- Closes a cast connector box on a robot's base. One box holds a circuit board, the other the motors' power leads, at 600 V. The boxes are earthed.
- Datum: the centre of the box's milled rim, which measures 400 × 152 mm outside.
- Four M5 threads in the rim's corners, 376 × 132 mm apart.
- Liquid gasket seals the joint.
- It keeps out weld spatter, dust and oil mist, and stands an occasional knock.
- Fitters take it off by hand for service.
- Two for each robot, so 1,200 a year.

A flat sheet is enough, because the box already has the depth and a milled rim. The lid takes the rim's outside size, 400 × 152 mm, with 10 mm corner radii, so nothing overhangs to catch a sleeve or a cable.

It is laser-cut from 3 mm DC01. With only four screws, the long sides span 376 mm between them, and the sheet's own stiffness must hold the gasket closed there. Whether 3 mm presses evenly enough is to be tested with the first boxes. The holes are 5.5 mm for M5.

Since hands lift the lid off, both rims are broken by 0.5 mm with a grinder. Powder coating then protects the steel. But over the screw seats it would insulate the lid, as the gasket does below, and a chafed 600 V lead could make the lid live. So the coating is masked off round all four holes on the outside, 12 mm across, and the screw heads earth the lid to the box. That path is measured on each robot, and again after service. The M5 button heads are 9.5 mm across and can sit 0.25 mm off centre, which leaves 1 mm all round for a mask that is laid askew. Once the screws are tight, a smear of grease keeps rust off the bare steel round their heads. One lid fits both boxes.

The model, in build123d:

```python
"""Box lid."""

import math
from dataclasses import dataclass
from build123d import *

EDGE_BREAK = 0.5  # on cut edges that a hand meets
PITCH = {3: 0.5, 4: 0.7, 5: 0.8, 6: 1, 8: 1.25, 10: 1.5, 12: 1.75, 16: 2, 20: 2.5, 24: 3}
CLEAR = {3: 3.4, 4: 4.5, 5: 5.5, 6: 6.6, 8: 9, 10: 11, 12: 13.5, 16: 17.5, 20: 22, 24: 26}
BOX_LONG = 400
BOX_WIDE = 156
LID_T = 3
WAYS = {"+X": Vector(1, 0, 0), "-X": Vector(-1, 0, 0), "+Y": Vector(0, 1, 0), "-Y": Vector(0, -1, 0), "+Z": Vector(0, 0, 1), "-Z": Vector(0, 0, -1)}
CENTRE = (0, 0)
CUT = Mode.SUBTRACT


def spot(axis, level, at=CENTRE):
    """The point at that level along the axis; at holds its other two coordinates, in the order x, y, z."""
    u, v = at[:2]
    return Vector({"X": (level, u, v), "Y": (u, level, v), "Z": (u, v, level)}[axis[-1]])


def place(side, level, at=CENTRE, turn=0):
    """A frame on a face, with its z pointing to that side."""
    return Location(Plane(spot(side, level, at), (0, 1, 0) if side[-1] == "X" else (1, 0, 0), WAYS[side])) * Rot(0, 0, turn)


def oblong(long, wide, centre=CENTRE, radius=0):
    return [(centre[0] + i * long / 2, centre[1] + j * wide / 2, radius) for i, j in ((1, 1), (-1, 1), (-1, -1), (1, -1))]


FLOOR = Location()


def rounded(corners, inset=0):
    """For each corner (u, v, radius) of a polygon drawn in by inset: the corner itself, or the start, middle and end of its arc."""
    points = [Vector(c[0], c[1]) for c in corners]
    hand = math.copysign(1, sum(a.cross(b).Z for a, b in zip(points, points[1:] + points[:1])))
    runs = []
    for k, corner in enumerate(corners):
        come, go = (points[k] - points[k - 1]).normalized(), (points[(k + 1) % len(points)] - points[k]).normalized()
        bend = math.atan2(come.cross(go).Z, come.dot(go))
        tip = points[k] + Vector(-(come + go).Y, (come + go).X).normalized() * (hand * inset / math.cos(bend / 2))
        if len(corner) > 2 and corner[2]:
            radius = max(corner[2] - inset * hand * math.copysign(1, bend), min(corner[2], 3))
            reach = radius * math.tan(abs(bend) / 2)
            runs.append([tip - come * reach, tip + (go - come).normalized() * (radius / math.cos(bend / 2) - radius), tip + go * reach])
        else:
            runs.append([tip])
    return [[(p.X, p.Y) for p in run] for run in runs]


def face_of(runs, axis="Z", level=0):
    """The face inside points and three-point arcs, which straight lines join."""
    runs, edges = [[spot(axis, level, p) for p in run] for run in runs], []
    for run, following in zip(runs, runs[1:] + runs[:1]):
        if len(run) == 3:
            edges.append(Edge.make_three_point_arc(*run))
        if (following[0] - run[-1]).length > 1e-6:
            edges.append(Edge.make_line(run[-1], following[0]))
    return Face(Wire(edges))


def sketch(axis, level, corners, inset=0):
    return face_of(rounded(corners, inset), axis, level)


def prism(axis, corners, start, end, mode=Mode.ADD, inset=0):
    extrude(sketch(axis, start, corners, inset), end - start, WAYS["+" + axis], mode=mode)


@dataclass
class Holes:
    """Holes that enter a face from one side. sink: diameter and height of a counterbore or spot face above the level."""
    name: str
    side: str
    level: float
    at: list
    d: float
    depth: float
    kind: str = "drill"  # or "tap" or "ream"
    through: bool = False
    sink: tuple = ()
    fine: float = 0  # pitch, if not coarse
    point: float = 140  # the drill's angle
    tilt: float = 0  # turned about Y
    swing: float = 0  # turned about Z

    @property
    def pitch(self):
        return self.fine or PITCH[self.d]

    @property
    def drill(self):
        """Diameter of the drill, and the depth that its lips reach."""
        if self.kind == "tap":
            return round(self.d - self.pitch, 1), self.depth + 3 * self.pitch
        return (self.d - 0.2, self.depth + 2) if self.kind == "ream" else (self.d, self.depth + self.through)

    def places(self):
        return [Rot(0, self.tilt, self.swing) * place(self.side, self.level, at) for at in self.at]

    def tools(self):
        drill, deep = self.drill
        top = [(0, self.sink[1]), (self.sink[0] / 2, self.sink[1]), (self.sink[0] / 2, 0), (self.d / 2, 0)] if self.sink else [(0, 0.5), (self.d / 2, 0.5)]
        step = [] if self.through or self.kind == "drill" else [(drill / 2, -self.depth), (drill / 2, -deep)]
        tip = -self.depth if self.through else -deep - drill / 2 / math.tan(math.radians(self.point / 2))
        hole = Solid.revolve(sketch("Y", 0, [*top, (self.d / 2, -self.depth), *step, (0, tip)]), 360, Axis.Z)
        return [at * hole for at in self.places()]

    def threads(self):
        return [thread(False, self.d, self.pitch, 0, -self.depth, at) for at in self.places() if self.kind == "tap"]


def cleared(name, side, level, at, size, depth, **more):
    return Holes(name, side, level, at, CLEAR[size], depth, through=True, **more)


def thread(male, d, pitch, start, end, frame=FLOOR):
    return {"male": male, "d": d, "pitch": pitch, "from": list((frame * Pos(0, 0, start)).position), "to": list((frame * Pos(0, 0, end)).position)}


def machine(*features):
    add([tool for feature in features for tool in feature.tools()], mode=CUT)


def rim_of(part, side, level):
    """The outer edge of the largest flat face at that level."""
    flats = part.faces().filter_by(GeomType.PLANE).filter_by(lambda face: abs((face.center() - spot(side, level)).dot(WAYS[side])) < 0.01)
    return flats.sort_by(SortBy.AREA)[-1].outer_wire()


def break_rim(part, side, level, size=EDGE_BREAK):
    chamfer(rim_of(part, side, level).edges(), size)


LID_SCREWS = oblong(BOX_LONG - 24, BOX_WIDE - 24)
LID, LID_HOLES = oblong(BOX_LONG, BOX_WIDE - 4, radius=10), cleared("screws", "+Z", LID_T, LID_SCREWS, 5, LID_T)

with BuildPart() as lid:
    prism("Z", LID, 0, LID_T)
    break_rim(lid, "+Z", LID_T)
    break_rim(lid, "-Z", 0)
    machine(LID_HOLES)  # masked 12 across on the outside when the lid is powder coated, so that the screw heads earth it

result = lid.part
```
